In a glider's dry forward hull, a square tube guides the sliding battery and also ties the hull shell together. This part links the tube's forward end to the bow ring.

- Tube: 38.1 mm square, 3.175 mm wall, ending 9 mm aft of the ring's aft face.
- Ring: a 30 mm centre bore, and openings that begin 48 mm from the axis.
- Four M6 screws come through the ring on a 66 mm circle, at 45 degrees to the tube's sides. Springs under their heads pull this part forward with 2.7 kN in all.
- At depth the hull shortens by 0.3 mm. The ring must be free to move that far toward the tube.
- The tube must stay centred while it carries 11.5 kg of battery.
- A 4 mm cable loom passes along the axis.
- The battery's bushes slide on the tube's outside, so nothing may stand proud of it.
- 40 are needed a year.

The ring has to move 0.3 mm without meeting the tube, so the flange is 8 mm thick in the 9 mm available and leaves a 1 mm gap. A round spigot of 29.9 mm reaches across the gap into the ring's bore and keeps the tube centred while it slides.

The flange is 80 mm across, clear of the ring's openings, and has four M6 threads through its full 8 mm. Each takes about 675 N from the springs.

Behind it a square plug of 31.4 mm enters the tube for 20 mm, with 0.35 mm of play and a chamfered tip. Two M4 threads on each of two opposite sides take countersunk screws through the tube's wall, so the outside stays flush. A 20 mm bore passes the loom.

Flange and spigot are turned from 6061 bar in line with each other, and the plug is then milled square.

The part in CadQuery (millimetres):

```python
"""Front tube end. Z runs aft from the flange's forward face, which lies 1 mm aft of the ring."""

import cadquery as cq

RING_BORE = 30
TUBE, TUBE_WALL, TUBE_FLANGE, TUBE_PLUG, PLUG_CHAMFER = 38.1, 3.175, 8, 20, 0.8
PLUG_PLAY = 0.35
TUBE_SCREWS_Z = (7.5, -7.5)

screw_hole = 6

plug = TUBE - 2 * TUBE_WALL - PLUG_PLAY

flange = cq.Workplane("XY").circle(40).extrude(TUBE_FLANGE).edges("%CIRCLE").chamfer(0.5)
spigot = cq.Workplane("XY").circle(RING_BORE / 2 - 0.06).extrude(-5).faces("<Z").edges().chamfer(0.5)
tube_plug = (
    cq.Workplane("XY", origin=(0, 0, TUBE_FLANGE))
    .rect(plug, plug)
    .extrude(TUBE_PLUG)
    .edges("|Z")
    .fillet(2)
    .faces(">Z")
    .edges()
    .chamfer(PLUG_CHAMFER)
)

end = (
    flange.union(spigot)
    .union(tube_plug)
    .copyWorkplane(cq.Workplane("XY", origin=(0, 0, TUBE_FLANGE + TUBE_PLUG)))
    .pushPoints([(0, 0)])
    .hole(20)
    .faces("<Z")
    .edges(cq.selectors.RadiusNthSelector(0))
    .chamfer(1)
)
end = (
    end.copyWorkplane(cq.Workplane("XY", origin=(0, 0, TUBE_FLANGE)))
    .polarArray(33, 45, 360, 4)
    .hole(screw_hole, TUBE_FLANGE)
)
end = (
    end.copyWorkplane(cq.Workplane("YZ", origin=(plug / 2, 0, TUBE_FLANGE + TUBE_PLUG / 2)))
    .pushPoints([(y, 0) for y in TUBE_SCREWS_Z])
    .hole(4, plug)
)

result = end
```
